This is the part of the right hand that faces a carton's side and joins everything at the end of the arm. Positions are forward and down from the point where the axis of the arm's last joint meets its back, in mm. The arm's bar is 20 mm thick and has M5 threads at (−1.6, −28.4) and (−8.4, 27.2). A distance sensor on the back has M5 threads at (32, −28) and (32, 12). A hook that hangs below is held by M5 screws at (27, 35) and (27, 53), and takes 49 N down and 40 N sideways at 151 mm down. The carton side must be flush, as a rubber pad of about 146 × 106 mm is glued on there. Sixty a year.

Everything here is flat, so the paddle is a laser-cut plate of 6 mm aluminium, powder coated. It measures 150 × 110 mm with 8 mm corners, which gives the pad a 2 mm rim.

All six holes are countersunk from the carton side. An M5 head takes about 3 mm of depth, so 6 mm leaves another 3 mm under it, while a 3 mm plate would leave nothing to clamp.

The plate reaches further down than up, 62 against 48 mm, to take the hook's lower screw. It also reaches further back than forward, 106 against 44 mm, where most of the carton lies.

The sideways push on the hook bends the plate at the bar's lower screw with 40 N × 124 mm = 5 N m. Even if only half the width carries it, that is 11 MPa. The countersinks make the plate handed.

The model, in FreeCAD:

```python
"""Right paddle."""

import FreeCAD as App
import Part
from FreeCAD import Vector

CLEAR = {3: 3.4, 4: 4.5, 5: 5.5, 6: 6.6, 8: 9, 10: 11, 12: 13}
FRAME_SCREW = 28
PADDLE_T, PADDLE_TIP, PADDLE_FRONT, PADDLE_BACK, PADDLE_TOP, PADDLE_HEM = 6, 7, 44, -106, -48, 62  # x forward, y down
HOOK_W = 18
HOOK_FRONT = 36
HOOK_BOLT_Y = (35, 53)
FINDER_AT = (32, -8)
Z = Vector(0, 0, 1)


def on(z, points):
    return [Vector(x, y, z) for x, y in points]


def clearance(points, along, m, depth):
    """Countersunk holes for screws of thread m."""
    sink = round(2.24 * m, 1)
    bores = []
    for p in points:
        hole = Part.makeCylinder(CLEAR[m] / 2, depth, p, along)
        cone = Part.makeCone(sink / 2 + 1, 0, sink / 2 + 1, p - along, along)
        bores.append(hole.fuse(cone))
    return bores


PADDLE_BOLTS = [(-5, -FRAME_SCREW), (-5, FRAME_SCREW)]
FINDER_BOLTS = [(FINDER_AT[0], FINDER_AT[1] + k * 20) for k in (-1, 1)]
HOOK_BOLTS = [(HOOK_FRONT - HOOK_W / 2, y) for y in HOOK_BOLT_Y]


def paddle_bolts():
    """The frame's screws, the finder's and the hook's, on the paddle, which is tipped against the frame."""
    tip = App.Rotation(Z, PADDLE_TIP)
    tipped = [tip.multVec(Vector(x, y, 0)) for x, y in PADDLE_BOLTS]
    return [(p.x, p.y) for p in tipped] + FINDER_BOLTS + HOOK_BOLTS


def paddle_holes():
    return clearance(on(PADDLE_T, paddle_bolts()), Vector(0, 0, -1), 5, PADDLE_T)


def bar(x, y, thickness, corner=2):
    block = Part.makeBox(x[1] - x[0], y[1] - y[0], thickness, Vector(x[0], y[0], 0))
    upright = [e for e in block.Edges if abs(e.CenterOfMass.z - thickness / 2) < 1e-6]
    return block.makeFillet(corner, upright)


thickness = PADDLE_T
bores = paddle_holes()

piece = bar((PADDLE_BACK, PADDLE_FRONT), (PADDLE_TOP, PADDLE_HEM), thickness, 8)
for bore in bores:
    piece = piece.cut(bore)

result = piece.removeSplitter()
Part.show(result)
```
